- Gauging ring of an air gauge, 40 a year. Wet HSK 50 shanks (38.510 at the flange, taper 1:9.98, 25 long, flange 50) are set in by hand; the flange lands first, with up to 70 N.
- Datum: centre of the gauging face; angles from x.
- Flush in a 70 hole. Its holder has a 60 bore, rim 3 down, floor 26 down. A 62 × 1.5 O-ring in the rim (rebate 65, 1.05 deep) seals circuit A against the underside of the ring's flange.
- In that floor: 3 mm air ports, each inside an O-ring that seals on the foot, at radius 25.8 (A 180°, B 150°, C 30°); M3 screws at radius 25.5 (70°, 200°, 340°); a 3 mm dowel at radius 25.5, 0°; a central 44.6 drain.
- Eight jets (nose 2 × 5.5, body 3.96 × 3.5) at 45°, 135°, 225°, 315°: depth 5 on A, 12.5 on B.
- Three face jets (nose 1.5 × 3.5, body 2.46 × 2.5) at radius 21.7, 90°, 210°, 330°, on C.
- All jet air must escape.
- A 1.97 pin slides through at radius 21.7, 270°.

Flanges rub the face and shanks rub the bore, so the bush is turned and drilled soft in 16MnCr5, case-hardened 0.6 deep to 60 HRC, then ground. The bore is 38.540 at the face, 0.03 over the shank, so the flange seats before the taper can wedge.

The 2.9 thick flange clears the holder's rim by 0.1, so the foot alone sets the height. Three outer grooves feed the circuits, reached by 3 mm ducts from the ports. Between and below them lie O-ring grooves 1.2 deep, which squeeze a 1.5 cord by 0.3.

Each bore jet rests on a shoulder, its nose free in a 3.4 pocket. Five 3 mm vents, drilled up from the foot, drain the pockets, and slanted 1.5 bleeds join the face jets to them. The 1.2 wall between a face jet's seat and the bore, the thinner lands beside the O-ring grooves, and the 0.5 lip where each bleed undercuts the face, harden right through and need a crack check. The M3 threads must be masked from the case, or they turn brittle.

CAD program (build123d, mm):

```python
"""Gauge bush. Origin: the middle of the gauging face."""

import math
from build123d import *

DRILL_ANGLE = 118
LEAD_IN = 0.3  # chamfer at hole mouths and the flange's edge
THREADS = {"M3": (3, 0.5, 2.5), "M4": (4, 0.7, 3.3), "M4x0.5": (4, 0.5, 3.5), "M5": (5, 0.8, 4.2),
           "G1/8": (9.73, 0.907, 8.8), "M16x1.5": (16, 1.5, 14.5)}  # major diameter, pitch, tap drill
DOWEL_SLIP = 3.1
DOWEL_DRILL_DEPTH = 5.6
ROOT_R = 0.5  # in the grooves of hardened pieces
GAUGE_D = 38.009
GAUGE_L = 5
TAPER = 1 / 9.98
TAPER_D = GAUGE_D + GAUGE_L * TAPER
RING_D = 70
BORE_D = TAPER_D + 0.03  # HSK 50 gauge bore: the collar seats before the taper touches
FLANGE_D, FLANGE_T = RING_D - 0.1, 2.9
SEAT_D, BUSH_L = 60, 26  # bore of the holder, and length of the bush
BUSH_D = SEAT_D - 0.05
BUSH_LEAD = (0.4, 1)  # radial, axial
FEED_FLOOR_D = 57
FEED_GROOVES = {"A": (FLANGE_T, 7), "B": (11.5, 14.5), "C": (18.75, 21.25)}
FEED_LEVELS = {"A": 5.5, "B": 13, "C": 20}
SEAL_LEVELS, SEAL_W, SEAL_FLOOR_D = (9.3, 16.85, 23.1), 1.9, 57.6  # for O-rings 57 x 1.5
JET_LEVELS, JET_ANGLES = (5, 12.5), (45, 135, 225, 315)
JET_TILT = math.degrees(math.atan(TAPER / 2))  # square to the taper
POCKET_D, JET_SEAT_D = 3.4, 4
JET_RECESS = 0.035
JET_NOSE_L = 5.5
FACE_R, FACE_ANGLES, FACE_SEAT_D = 21.7, (90, 210, 330), 2.5
FACE_DUCT_D = 1.6
FACE_JET_L = 6
FACE_JET_RECESS = 0.065
FACE_SEAT_DEPTH = FACE_JET_L + FACE_JET_RECESS
FACE_BLEED_D, FACE_BLEED_TILT, FACE_VENT_ANGLES = 1.5, 35, (105, 225, 315)  # from each face pocket to a vent, or the collar would float
VENT_R, DUCT_D, VENT_DEPTH = 22.1, 3, 21.5  # drilled up into the jet pockets
PORT_R, PORT_ANGLES = 25.8, {"A": 180, "B": 150, "C": 30}
CROSS_D, DUCT_PAST = 2, 2.3  # cross holes, and how far a duct's tip passes them
BUSH_SCREW_R, BUSH_SCREW_ANGLES, BUSH_TAP_DEPTH = 25.5, (70, 200, 340), 6
BUSH_DOWEL_ANGLE = 0
PIN_ANGLE, PIN_HOLE_D = 270, 2.3
PIN_HOLE_L, PIN_WAY_DEPTH = 14, 14
UP = (Align.CENTER, Align.CENTER, Align.MIN)
DOWN = (Align.CENTER, Align.CENTER, Align.MAX)


def polar(radius, angle, z=0):
    return (radius * math.cos(math.radians(angle)), radius * math.sin(math.radians(angle)), z)


def facing(point, normal):
    """A place on a face; holes made there run against its normal."""
    return Plane(origin=point, z_dir=normal).location


def below(points, z):
    """Places on an underside."""
    return [facing((p[0], p[1], z), (0, 0, -1)) for p in points]


def point_length(d):
    return d / 2 / math.tan(math.radians(DRILL_ANGLE / 2))


def tap_drill_depth(thread, depth):
    """To the drill's tip, with room for the tap's lead."""
    _, pitch, core = THREADS[thread]
    return round(depth + 1.5 * pitch + point_length(core) + 0.15, 1)


def bore_radius(depth):
    return BORE_D / 2 - depth * TAPER / 2


def jet_place(level, angle):
    """The middle of a bore jet's nose; z points away from the bore."""
    outward = Vector(polar(math.cos(math.radians(JET_TILT)), angle, -math.sin(math.radians(JET_TILT))))
    return facing(Vector(polar(bore_radius(level), angle, -level)) + outward * JET_RECESS, outward)


def face_bleed(jet_angle, vent_angle):
    """The slanted hole from the mouth of a face pocket to the axis of its vent: its start and its whole run."""
    start = Vector(polar(FACE_R, jet_angle))
    across = Vector(polar(VENT_R, vent_angle)) - start
    return start, across - Vector(0, 0, across.length / math.tan(math.radians(FACE_BLEED_TILT)))


def flat_hole(d, depth, lead_in=0):
    Cylinder(d / 2, depth, align=DOWN, mode=Mode.SUBTRACT)
    if lead_in:
        Cone(d / 2, d / 2 + lead_in, lead_in, align=DOWN, mode=Mode.SUBTRACT)


def drilled_hole(d, depth, lead_in=0):
    """A blind hole; its depth runs to the drill's tip."""
    flat_hole(d, depth - point_length(d), lead_in)
    with Locations((0, 0, -depth)):
        Cone(0, d / 2, point_length(d), align=UP, mode=Mode.SUBTRACT)


def tapped_hole(thread, depth, drill_depth=None):
    major, _, core = THREADS[thread]
    flat_hole(major, depth, LEAD_IN)
    drilled_hole(core, drill_depth or tap_drill_depth(thread, depth))


def half_section(points):
    """The sketch of a turned piece, from its corners as (radius, z)."""
    with BuildSketch(Plane.XZ) as section:
        with BuildLine():
            Polyline(*points, close=True)
        make_face()
    return section.sketch


BUSH_SCREWS = [polar(BUSH_SCREW_R, a) for a in BUSH_SCREW_ANGLES]
BUSH_DOWEL = polar(BUSH_SCREW_R, BUSH_DOWEL_ANGLE)
PORTS = {circuit: polar(PORT_R, a) for circuit, a in PORT_ANGLES.items()}
VENTS = [polar(VENT_R, a) for a in sorted({*JET_ANGLES, *FACE_VENT_ANGLES})]
FACE_JETS = [polar(FACE_R, a) for a in FACE_ANGLES]
FACE_BLEEDS = [face_bleed(*angles) for angles in zip(FACE_ANGLES, FACE_VENT_ANGLES)]
PIN_AT = polar(FACE_R, PIN_ANGLE)
CROSS_HOLES = [(PORT_ANGLES[c], FEED_LEVELS[c], PORT_R) for c in PORT_ANGLES] + [(a, FEED_LEVELS["C"], FACE_R - 1.2) for a in FACE_ANGLES]

def ring_groove(top, bottom, floor_d):
    with BuildSketch(Plane.XZ) as groove:
        with Locations((floor_d / 2, -top)):
            Rectangle((SEAT_D - floor_d) / 2, bottom - top, align=(Align.MIN, Align.MAX))
        fillet(groove.vertices().group_by(Axis.X)[0], ROOT_R)
    return groove.sketch

with BuildPart() as bush:
    revolve(half_section([
        (bore_radius(LEAD_IN), -LEAD_IN), (BORE_D / 2 + LEAD_IN, 0), (FLANGE_D / 2 - LEAD_IN, 0), (FLANGE_D / 2, -LEAD_IN),
        (FLANGE_D / 2, -FLANGE_T), (BUSH_D / 2, -FLANGE_T), (BUSH_D / 2, BUSH_LEAD[1] - BUSH_L),
        (BUSH_D / 2 - BUSH_LEAD[0], -BUSH_L), (bore_radius(BUSH_L), -BUSH_L)]), Axis.Z)
    for top, bottom in FEED_GROOVES.values():
        revolve(ring_groove(top, bottom, FEED_FLOOR_D), Axis.Z, mode=Mode.SUBTRACT)
    for level in SEAL_LEVELS:
        revolve(ring_groove(level - SEAL_W / 2, level + SEAL_W / 2, SEAL_FLOOR_D), Axis.Z, mode=Mode.SUBTRACT)
    # Each bore jet is bonded against the floor of its seat, and its nose stands free in a vented pocket
    seat = half_section([(0, -1), (POCKET_D / 2, -1), (POCKET_D / 2, JET_NOSE_L), (JET_SEAT_D / 2, JET_NOSE_L), (JET_SEAT_D / 2, 12), (0, 12)])
    for place in [jet_place(level, angle) for level in JET_LEVELS for angle in JET_ANGLES]:
        revolve(place * seat, place.z_axis, mode=Mode.SUBTRACT)
    with Locations(*FACE_JETS):
        flat_hole(FACE_SEAT_D, FACE_SEAT_DEPTH)
        drilled_hole(FACE_DUCT_D, FEED_LEVELS["C"])
    for start, run in FACE_BLEEDS:
        with Locations(facing(start, -run)):
            drilled_hole(FACE_BLEED_D, run.length)
    with Locations(PIN_AT):
        flat_hole(PIN_HOLE_D, PIN_HOLE_L)
    with Locations(*below([PIN_AT], -BUSH_L)):
        drilled_hole(DUCT_D, PIN_WAY_DEPTH, LEAD_IN)
    with Locations(*below(VENTS, -BUSH_L)):
        drilled_hole(DUCT_D, VENT_DEPTH)
    for circuit, port in PORTS.items():
        with Locations(*below([port], -BUSH_L)):
            drilled_hole(DUCT_D, BUSH_L - FEED_LEVELS[circuit] + DUCT_PAST)
    for angle, level, tip_r in CROSS_HOLES:
        with Locations(facing(polar(SEAT_D / 2, angle, -level), polar(1, angle))):
            drilled_hole(CROSS_D, SEAT_D / 2 - tip_r)
    with Locations(*below(BUSH_SCREWS, -BUSH_L)):
        tapped_hole("M3", BUSH_TAP_DEPTH)
    with Locations(*below([BUSH_DOWEL], -BUSH_L)):
        drilled_hole(DOWEL_SLIP, DOWEL_DRILL_DEPTH, LEAD_IN)

result = bush.part
```
